- Body of a QSFP cage: guides, stops and latches a module. 500,000 a year.
- Datum: board face under the mouth's middle; x rearward, y left, z up (mm).
- Module 18.35 x 8.5; port 18.75 x 8.9, ceiling z 9.45. Stop x 47.6, 60 N. Flank shoulders x 17.7, 125 N together; 6 N frees each side. Top groove y -7.7, blocks 60 N.
- Board holes 1.05. y 9.5: x 13, 22, 31, 40, 50.7. y -9.5: x 17.5, 26.5, 35.5, 44.5, 55.2. x 58.2: y 5, -2.2.
- Separate floor, 0.25 thick, top z 0.55, to x 43.5; its 1.2 windows lie outside the left wall at x 9.2, 26.5, z 2.6.
- Contact clips' dimples, x 0.6: roof y ±4.3, sides z 5.
- Light pipe: 1.9 neck at x 7.35, z 12.8; 1.7 posts at x 58.2, y ±5.72, z 7.65.
- Heat sink pad 27 x 11, centred x 32; side hooks x 22.1, 42.6.

The same wall must carry 62.5 N end-on at each latch and yield sideways to 6 N, so I use hard nickel silver strip, 0.25 mm thick, proof stress 550 MPa. A progressive die cuts and forms it, and it folds round a mandrel.

Each latch is a tab 5.9 mm long, slanting 1.0 mm into the port and tapering from 2.7 to 2.0 mm. Pinned at both ends it buckles at about 100 N; 0.2 mm strip would buckle at 51 N. Its root yields slightly when pushed flush.

The stops are 3.8 mm wide, with ribs just behind their bends. The key is 3.6 mm wide.

Twelve needle-eye pins, 1.24 mm across, lie in the planes of their walls. The right wall ends in four lips between its pins, to which the floor is welded. Lances on the left wall catch the floor's windows, and two more lock the rear wall's flaps. A forked tab from the roof takes the pipe's neck.

The model, in CadQuery:

```python
"""Shell."""

import cadquery as cq
import math

T, BEND_R = 0.25, 0.25
MID_R = BEND_R + T / 2
CORNER_R, TAB_R, RELIEF_W, RELIEF_L, LAP_GAP = 0.15, 0.5, 0.5, 0.8, 0.02
NECK_RELIEF = MID_R + 0.15  # the stops and the key hang on short necks
PORT_W, PORT_H, HEIGHT = 18.75, 8.9, 9.7  # QSFP port, for a module of 18.35 x 8.5
DATUM = 47.6  # QSFP datum: the module's stop, in line with the connector's posts
SIDES = NEAR, FAR = -1, 1
WALL_Y, ROOF_Z, REAR_X = (PORT_W + T) / 2, HEIGHT - T / 2, DATUM + 10.6  # mid-planes of the sheet
FLOOR_Z, FLAP_Y = ROOF_Z - PORT_H - T, WALL_Y + T + LAP_GAP
PORT_Z, LENGTH, SLEEVE_L = (ROOF_Z + FLOOR_Z) / 2, REAR_X + T / 2, REAR_X - MID_R
FLOOR_L, SKIRT_Z = 43.5, 1.15  # behind the floor the walls clear the board's tracks
PIN_PITCH, REAR_PIN_PITCH = 9.0, 7.2
REAR_PINS_Y = 1.4  # the middle of the rear pair lies off centre, toward the far row
PINS_X = {FAR: [DATUM - 34.6 + n * PIN_PITCH for n in range(4)] + [DATUM + 3.1],
          NEAR: [DATUM - 30.1 + n * PIN_PITCH for n in range(4)] + [DATUM + 7.6]}
PIN_L, PIN_W, PIN_NECK, PIN_TIP = 2.2, 1.24, 0.9, 0.25
EYE_Z, EYE_L, EYE_W = -0.85, 1.35, 0.55
SHOULDER_W = 2.8
PIN_BAY_W = 4.0
SEAM_Y = -7.6
WINDOW_X, WINDOW_W, WINDOW_R = 17.0, 12.4, 0.5
STOP_X, STOP_SPAN, STOP_DROP = DATUM + T / 2, 10.0, 1.4  # QSFP stop, over both tabs
STOP_W = 3.8
STOP_Y = (STOP_SPAN - STOP_W) / 2
RIB_X, RIB_L, RIB_W, RIB_H = 49.25, 1.1, 0.8, 0.3  # stiffen the roof just behind the stops' bends
KEY_X, KEY_Y, KEY_DROP = 33.0, -7.7, 1.4  # runs in the module's groove, and blocks one that is upside down
KEY_W, KEY_GAP = 3.6, 0.25
FORK_X, FORK_W, FORK_H, FORK_GAP = 7.35, 4.1, 4.7, 0.35
FORK_SEAT, FORK_THROAT, FORK_MOUTH, FORK_R = 1.95, 1.85, 3.2, 0.3  # a light click, within what the prongs spring
PIPE_Z = HEIGHT + 3.1
LATCH_TIP, LATCH_END = DATUM - 29.9, 18.3  # QSFP latch
LATCH_X = 11.6
LATCH_IN, LATCH_TOE = 1.0, 0.8  # the toe meets the module's shoulder squarely
LATCH_Z = {NEAR: 6.2, FAR: 3.8}  # staggered
LATCH_W, LATCH_TAPER, LATCH_GAP = 2.7, 0.35, 0.25
LATCH_ROOT, LATCH_KNEE = LATCH_X + 0.2, LATCH_TIP - LATCH_TOE
CATCHES_X, CATCHES_Z = (22.1, 42.6), (4.9, 7.3)  # for a heat sink's clip
CATCH_L, CATCH_W, CATCH_H = 2.8, 1.1, 0.5  # bridges, open along both sides
SIGHT_Z, SIGHT_L, SIGHT_W = 7.9, 3.0, 2.1  # clear of the roof's bend
LANCE, LANCE_RISE, LOCK_WINDOW = 1.0, 20, 1.2
LANCE_SHIFT = (LOCK_WINDOW - LANCE) / 2 - LAP_GAP  # the tip lies just short of the window's edge
FLAPS_X, FLAP_W, FLAP_GAP, FLOOR_LOCK_Z = (9.2, 26.5), 3.6, 0.7, 2.6
REAR_LOCK_X, REAR_LOCK_Z = 55.3, 3.1
EAR, REAR_FLAP_L, REAR_FLAP_Z = 3.0, 1.6, 8.8
POST_Y, POST_Z, POST_HOLE = 5.95, 7.65, 2.1
CLIP_Y = 4.3
DIMPLE_X = 0.6
CLIP_SLOT_L = 1.2
CLIP_SLOT_W = 0.5
FROM_LEFT, FROM_BELOW = (False, True), (True, False)


def wall_plane(side, y=WALL_Y, x=0):
    return cq.Workplane("XZ", origin=(x, side * y, 0))


def on_wall(side, x, z, along=(1, 0, 0)):
    """A place on the outside of a side wall, looking outward."""
    return cq.Location(cq.Plane((x, side * (WALL_Y + T / 2), z), along, (0, side, 0)))


CATCHES = [on_wall(side, x, z) for side in SIDES for x in CATCHES_X for z in CATCHES_Z]
LANCES = [on_wall(side, REAR_LOCK_X - LANCE_SHIFT, REAR_LOCK_Z, (0, 0, -side)) for side in SIDES]  # tips to the front
LANCES += [on_wall(FAR, x, FLOOR_LOCK_Z + LANCE_SHIFT, (-1, 0, 0)) for x in FLAPS_X]  # tips up
RIBS = [cq.Location(cq.Plane((RIB_X, side * STOP_Y, ROOF_Z - T / 2), (1, 0, 0), (0, 0, -1))) for side in SIDES]


def bent(work, corners, width, tip_r=0):
    """A strip of the shell's sheet whose mid-plane follows the corners; tip_r rounds its last end."""
    points = [cq.Vector(*corner) for corner in corners]
    runs = [(end - start).normalized() for start, end in zip(points, points[1:])]
    knots = [(points[0], runs[0])]  # the ends of the straight runs, between the bends
    for corner, run, turn in zip(points[1:], runs, runs[1:]):
        setback = MID_R * math.tan(run.getAngle(turn) / 2)
        knots += [(corner - run * setback, run), (corner + turn * setback, turn)]
    knots.append((points[-1], runs[-1]))
    right, left = [[(p.x - side * T / 2 * run.y, p.y + side * T / 2 * run.x) for p, run in knots] for side in SIDES]

    outline = work.workplane(offset=-width / 2).moveTo(*right[0])
    for rail in (left, right[::-1]):
        outline = outline.lineTo(*rail[0]).lineTo(*rail[1])
        for bend, end in zip(rail[2::2], rail[3::2]):
            outline = outline.tangentArcPoint(bend, relative=False).lineTo(*end)
    strip = outline.close().extrude(width)
    if tip_r:
        tip = work.plane.toWorldCoords(corners[-1]).toTuple()
        strip = (
            strip.faces(cq.selectors.NearestToPointSelector(tip))
            .edges(cq.selectors.LengthNthSelector(0))
            .fillet(tip_r)
        )
    return strip


def pin(work):
    """A press-fit pin under its shoulder; the origin is on the board."""
    return (
        work.workplane(offset=-T / 2)
        .moveTo(-SHOULDER_W / 2, SKIRT_Z)
        .lineTo(SHOULDER_W / 2, SKIRT_Z)
        .lineTo(SHOULDER_W / 2, CORNER_R)
        .tangentArcPoint((SHOULDER_W / 2 - CORNER_R, 0), relative=False)
        .lineTo(PIN_NECK / 2, 0)
        .threePointArc((PIN_W / 2, EYE_Z), (PIN_TIP / 2, -PIN_L))
        .lineTo(-PIN_TIP / 2, -PIN_L)
        .threePointArc((-PIN_W / 2, EYE_Z), (-PIN_NECK / 2, 0))
        .lineTo(-SHOULDER_W / 2 + CORNER_R, 0)
        .tangentArcPoint((-SHOULDER_W / 2, CORNER_R), relative=False)
        .close()
        .moveTo(0, EYE_Z)
        .slot2D(EYE_L, EYE_W, 90)
        .extrude(T)
    )


def fork():
    """The upright tab whose throat clicks over the light pipe's neck."""
    top = HEIGHT + FORK_H
    neck = top - (FORK_MOUTH - FORK_THROAT) / 2
    upright = bent(cq.Workplane("XZ"), [(FORK_X - RELIEF_L, ROOF_Z), (FORK_X, ROOF_Z), (FORK_X, top)], FORK_W, FORK_R)
    behind = cq.Workplane("YZ", origin=(FORK_X - T, 0, 0))
    seat = behind.moveTo(0, PIPE_Z).circle(FORK_SEAT / 2).extrude(2 * T)
    throat = (
        behind.polyline([(-FORK_THROAT / 2, PIPE_Z), (FORK_THROAT / 2, PIPE_Z), (FORK_THROAT / 2, neck),
                         (FORK_MOUTH / 2, top), (-FORK_MOUTH / 2, top), (-FORK_THROAT / 2, neck)])
        .close()
        .extrude(2 * T)
    )
    return upright.cut(seat).cut(throat)


def latch(side):
    """A tapered tab that slants into the port: a strut end-on, and sideways a spring, together with the wall round its root."""
    y, toe_y, z = side * WALL_Y, side * (WALL_Y - LATCH_IN), LATCH_Z[side]
    tab = bent(cq.Workplane("XY", origin=(0, 0, z)),
               [(LATCH_ROOT - RELIEF_L, y), (LATCH_ROOT, y), (LATCH_KNEE, toe_y), (LATCH_TIP, toe_y)], LATCH_W)
    for edge in SIDES:
        tab = tab.cut(
            wall_plane(side)
            .workplane(offset=-2 * LATCH_IN)
            .center(0, z + edge * LATCH_W / 2)
            .polyline([(LATCH_ROOT + T, 0), (LATCH_KNEE - T, -LATCH_TAPER), (LATCH_END, -LATCH_TAPER),
                       (LATCH_END, LATCH_TAPER), (LATCH_KNEE - T, LATCH_TAPER)])
            .close()
            .extrude(4 * LATCH_IN)
        )
    return tab


def rear_wall():
    """The rear wall with its two pins, and the flaps that wrap round the side walls."""
    front, middle, height = REAR_LOCK_X - EAR / 2, (SKIRT_Z + REAR_FLAP_Z) / 2, REAR_FLAP_Z - SKIRT_Z
    hem, ear_low, ear_high = LENGTH - REAR_FLAP_L, REAR_LOCK_Z - EAR / 2, REAR_LOCK_Z + EAR / 2
    flap = (
        wall_plane(FAR, PORT_W)
        .polyline([(front, ear_low), (hem, ear_low), (hem, SKIRT_Z), (hem + 2 * EAR, SKIRT_Z),
                   (hem + 2 * EAR, REAR_FLAP_Z), (hem, REAR_FLAP_Z), (hem, ear_high), (front, ear_high)])
        .close()
        .extrude(2 * PORT_W)
        .edges("|Y").edges(">>X[1]").fillet(CORNER_R)
        .edges("|Y").edges("<X").fillet(TAB_R)
    )
    window = (
        wall_plane(FAR, PORT_W)
        .moveTo(REAR_LOCK_X, REAR_LOCK_Z)
        .rect(LOCK_WINDOW, LOCK_WINDOW)
        .extrude(2 * PORT_W)
        .edges("|Y").fillet(CORNER_R)
    )
    wall = bent(cq.Workplane("XY", origin=(0, 0, middle)),
                [(front, -FLAP_Y), (REAR_X, -FLAP_Y), (REAR_X, FLAP_Y), (front, FLAP_Y)], height)
    wall = wall.intersect(flap.cut(window))
    wall = wall.union(bent(cq.Workplane("XZ"), [(REAR_X - RELIEF_L, ROOF_Z), (REAR_X, ROOF_Z), (REAR_X, PORT_Z)],
                           PORT_W - 2 * RELIEF_W))
    for side in SIDES:
        wall = wall.union(pin(cq.Workplane("YZ", origin=(REAR_X, REAR_PINS_Y + side * REAR_PIN_PITCH / 2, 0))))
    posts = (
        cq.Workplane("YZ", origin=(REAR_X - T, 0, 0))
        .pushPoints([(-POST_Y, POST_Z), (POST_Y, POST_Z)])
        .circle(POST_HOLE / 2)
        .extrude(2 * T)
    )
    return wall.cut(posts)


def roof_cuts():
    roof = cq.Workplane("XY", origin=(0, 0, ROOF_Z - T))
    window = (  # for a riding heat sink
        roof.moveTo(WINDOW_X, 0)
        .rect(DATUM - WINDOW_X, WINDOW_W, centered=FROM_LEFT)
        .extrude(2 * T)
        .edges("|Z").fillet(WINDOW_R)
    )
    stops = (
        roof.pushPoints([(STOP_X, -STOP_Y), (STOP_X, STOP_Y)])
        .rect(2 * NECK_RELIEF, STOP_W + 2 * RELIEF_W)
        .extrude(2 * T)
        .edges("|Z").fillet(CORNER_R)
    )
    key = (
        roof.moveTo(KEY_X, KEY_Y - NECK_RELIEF)
        .rect(KEY_W + 2 * KEY_GAP, WINDOW_W / 2, centered=FROM_BELOW)
        .extrude(2 * T)
        .edges("|Z").fillet(CORNER_R)
    )
    upright = (
        roof.moveTo(FORK_X - RELIEF_W, 0)
        .rect(FORK_H + RELIEF_W + FORK_GAP, FORK_W + 2 * FORK_GAP, centered=FROM_LEFT)
        .extrude(2 * T)
        .edges("|Z").fillet(CORNER_R)
    )
    clips = (
        roof.pushPoints([(DIMPLE_X, -CLIP_Y), (DIMPLE_X, CLIP_Y)])
        .slot2D(CLIP_SLOT_L, CLIP_SLOT_W, 90)
        .extrude(2 * T)
    )
    return window.union(stops).union(key).union(upright).union(clips)


def lip_cuts():
    floor = cq.Workplane("XY", origin=(0, 0, FLOOR_Z - MID_R))
    bays = (  # the near pins stand between the lips
        floor.pushPoints([(x, -WALL_Y) for x in PINS_X[NEAR]])
        .rect(PIN_BAY_W, WALL_Y)
        .extrude(2 * MID_R)
    )
    return bays.union(floor.moveTo(FLOOR_L, -WALL_Y).rect(LENGTH, WALL_Y, centered=FROM_LEFT).extrude(2 * MID_R))


def wall_cuts(side):
    wall = wall_plane(side).workplane(offset=-T / 2)
    cuts = (  # reliefs beside the pins
        wall.pushPoints([(x, 0) for x in PINS_X[side]])
        .rect(PIN_BAY_W, 2 * SKIRT_Z)
        .extrude(T)
        .edges("|Y").fillet(2 * CORNER_R)
    )
    cuts = cuts.union(wall.moveTo(PINS_X[side][-2], 0).rect(LENGTH, 2 * SKIRT_Z, centered=FROM_LEFT).extrude(T))
    if side == FAR:  # the floor's flaps pass under this wall
        cuts = cuts.union(
            wall.pushPoints([(x, 0) for x in FLAPS_X])
            .rect(FLAP_W + 2 * FLAP_GAP, 2 * (FLOOR_Z + MID_R))
            .extrude(T)
        )
    cuts = cuts.union(
        wall.moveTo(LATCH_X, LATCH_Z[side])
        .rect(LATCH_END - LATCH_X, LATCH_W + 2 * LATCH_GAP, centered=FROM_LEFT)
        .extrude(T)
        .edges("|Y").fillet(CORNER_R)
    )
    cuts = cuts.union(wall.moveTo(DATUM, SIGHT_Z).slot2D(SIGHT_L, SIGHT_W).extrude(T))  # in line with the stop
    return cuts.union(wall.moveTo(DIMPLE_X, PORT_Z).slot2D(CLIP_SLOT_L, CLIP_SLOT_W, 90).extrude(T))


def folded_shell():
    """The shell as cut and bent: far wall, roof, rear wall, and the near wall with its lips."""
    section = [(WALL_Y, FLOOR_Z - T / 2), (WALL_Y, ROOF_Z), (-WALL_Y, ROOF_Z), (-WALL_Y, FLOOR_Z), (SEAM_Y, FLOOR_Z)]
    stop = [(STOP_X + RELIEF_L, ROOF_Z), (STOP_X, ROOF_Z), (STOP_X, ROOF_Z - STOP_DROP)]
    key = [(KEY_Y - RELIEF_L, ROOF_Z), (KEY_Y, ROOF_Z), (KEY_Y, ROOF_Z - KEY_DROP)]
    shell = bent(cq.Workplane("YZ", origin=(SLEEVE_L / 2, 0, 0)), section, SLEEVE_L)
    shell = shell.cut(roof_cuts()).cut(lip_cuts())
    for side in SIDES:
        shell = shell.cut(wall_cuts(side))
        for x in PINS_X[side]:
            shell = shell.union(pin(wall_plane(side, x=x)))
        shell = shell.union(latch(side))
        shell = shell.union(bent(wall_plane(side, STOP_Y), stop, STOP_W, TAB_R))
    shell = shell.union(bent(cq.Workplane("YZ", origin=(KEY_X, 0, 0)), key, KEY_W, CORNER_R))
    return shell.union(fork()).union(rear_wall())


bridge = (
    cq.Workplane("XZ", origin=(0, CATCH_W / 2, 0))
    .polyline([(-CATCH_L / 2, 0), (CATCH_L / 2, 0), (CATCH_L / 2 - CATCH_H, CATCH_H), (-CATCH_L / 2 + CATCH_H, CATCH_H)])
    .close()
    .extrude(CATCH_W)
)
lance = (
    cq.Workplane("YZ", origin=(-LANCE / 2, 0, 0))
    .polyline([(-LANCE / 2, 0), (LANCE / 2, 0), (LANCE / 2, LANCE * math.tan(math.radians(LANCE_RISE)))])
    .close()
    .extrude(LANCE)
)
rib = (
    cq.Workplane("XY")
    .placeSketch(cq.Sketch().rect(RIB_L + 2 * RIB_H, RIB_W + 2 * RIB_H).vertices().fillet(CORNER_R + RIB_H))
    .extrude(RIB_H, taper=45)
)

shell = folded_shell()
behind = cq.Location((0, 0, -T))
for form, places in (bridge, CATCHES), (lance, LANCES), (rib, RIBS):  # each is pushed out from behind
    shell = shell.union(cq.Workplane("XY").newObject([form.val().moved(place) for place in places]))
    shell = shell.cut(cq.Workplane("XY").newObject([form.val().moved(place * behind) for place in places]))

result = shell
```
